Each fixed arm of a reception robot hangs on one core that joins the hollow plastic shoulder to the steel frame. Please design that core; with two arms to a robot it makes 200 a year.

Distances are outward from the robot's centre plane. The frame offers a flat steel seat from 80 to 141 mm, 50 mm wide, its top 7.5 mm below the shoulder's axis, with M8 threads at 94 and 114 mm on the middle line. The shoulder begins at 142 mm and has solid plastic round the axis to about 195 mm; the core's socket there will be made to suit. On the way the core passes a 54 mm hole in the body shell, centred on the axis.

Worst case: somebody leans on the wrist with 150 N downward, 224 mm out and 150 mm ahead of the axis.

The lean bends the core and twists it. At the seat's outer edge the bending is 150 N × 83 mm = 12.5 N m; the twist is 150 × 150 mm = 22.5 N m. A rectangular bar resists both, and it can't turn in its socket even if a bond should fail.

Flat bar of 30 × 15 in 6061-T6 is sawn to 108 mm and drilled, nothing else. Bending gives 12,500/1,125 = 11 MPa and twist about 14 MPa, far below what the alloy bears. The 15 mm thickness puts the bar's middle exactly on the shoulder axis.

It runs from 82 to 190 mm, so 48 mm sits inside the shoulder, enough length to spread the load into plastic. Two 8.4 mm holes take M8 screws from above. To keep the bar from rocking on its 30 mm width they must clamp with 22.5/0.015 = 1,500 N, which M8 screws give easily.

CAD program (CadQuery, mm):

```python
"""Shoulder stub."""

import cadquery as cq

STUB = (30, 15)
STUB_Y = (82, 190)
STUB_HOLES = [(0, 94), (0, 114)]
STUB_HOLE_D = 8.4

stub = (
    cq.Workplane("XY")
    .center(0, sum(STUB_Y) / 2)
    .box(STUB[0], STUB_Y[1] - STUB_Y[0], STUB[1])
)
holes = (
    cq.Workplane("XY")
    .pushPoints(STUB_HOLES)
    .circle(STUB_HOLE_D / 2)
    .extrude(STUB[1], both=True)
)

result = stub.cut(holes)
```
